This piece joins a hand crank to the top of a lifting screw on a trailer's leg. Datum: the top face of the column's cap, on the screw's axis.

The screw's plain end is 11.98 mm across and stands 16 mm above the cap. A 5 x 24 mm spring pin crosses it 9 mm up. The crank arm is a 10 mm round rod; its axis lies 14 mm up, square to both screw and pin, and its knob turns on a 115 mm radius. The arm must be fixed for good.

The hand pushes with up to 100 N. When the wheel is off the ground the leg, under 100 N, hangs from this piece on the cap, where it otherwise runs with 0.5 mm of play. Wound hard in against its stop, the leg pulls this piece onto the cap with about 3.8 kN. Rain falls on it. Yearly need: 20,000.

A round body with a socket on its side would waste much metal if cut from bar, so I investment cast it in steel. It is cast solid and the holes are drilled in a jig, which saves cores and places them exactly.

The body is 28 mm across and 23 mm high. Its 12 mm bore comes from below and is blind at 16.5 mm, which closes the top against rain. The 24 mm pin ends up 2 mm inside the surface at each side. Each end of the pin carries 11.5 / 0.012 = 960 N from the crank and 1,900 N from the pull. Together that is 2.1 kN, or 2,100 / (5 x 6) = 70 MPa on the boss.

The socket is 15 mm across and reaches 26 mm from the axis. Its bore, 10.1 mm by 15 mm deep, leaves the narrow gap that copper brazing wants, and the drill's point stops about 2 mm short of the screw's bore. Small radii blend the socket into the body, and zinc protects the whole.

The part in FreeCAD (millimetres):

```python
"""Crank boss. Its underside is z = 0, 0.5 mm above the cap's top face."""

import FreeCAD as App
import Part
from FreeCAD import Vector
from math import radians, tan

SCREW_PIN_D = 5
BOSS_D = 28
BOSS_H = 23
BOSS_EDGE = 1
BOSS_BLEND = 0.8
SOCKET_D, SOCKET_END, ARM_H = 15, 26, 13.5
BOSS_BORE, BOSS_BORE_DEPTH, BOSS_PIN_H, SOCKET_BORE, SOCKET_DEPTH = 12, 16.5, 8.5, 10.1, 15


def drilled(d, depth):
    """The room that a 118 degree drill leaves, from z = 0 down."""
    down = Vector(0, 0, -1)
    shank = Part.makeCylinder(d / 2, depth, Vector(0, 0, 0), down)
    tip = Part.makeCone(d / 2, 0, d / 2 / tan(radians(59)), Vector(0, 0, -depth), down)
    return shank.fuse(tip)


def boss_blank():
    socket = Part.makeCylinder(SOCKET_D / 2, SOCKET_END, Vector(0, 0, ARM_H), Vector(-1, 0, 0))
    boss = Part.makeCylinder(BOSS_D / 2, BOSS_H)
    rims = [e for e in boss.Edges if isinstance(e.Curve, Part.Circle)]
    body = boss.makeFillet(BOSS_EDGE, rims).fuse(socket)
    joint = [e for e in body.Edges if not isinstance(e.Curve, (Part.Line, Part.Circle))]
    return body.makeFillet(BOSS_BLEND, joint)


blank, bore, socket = boss_blank(), drilled(BOSS_BORE, BOSS_BORE_DEPTH), drilled(SOCKET_BORE, SOCKET_DEPTH)
pin = Part.makeCylinder(SCREW_PIN_D / 2, 2 * BOSS_D, Vector(0, -BOSS_D, BOSS_PIN_H), Vector(0, 1, 0))

bore = bore.rotated(Vector(0, 0, 0), Vector(1, 0, 0), 180)
socket = socket.rotated(Vector(0, 0, 0), Vector(0, 1, 0), -90).translated(Vector(-SOCKET_END, 0, ARM_H))

result = blank.cut(bore).cut(socket).cut(pin)
Part.show(result)
```
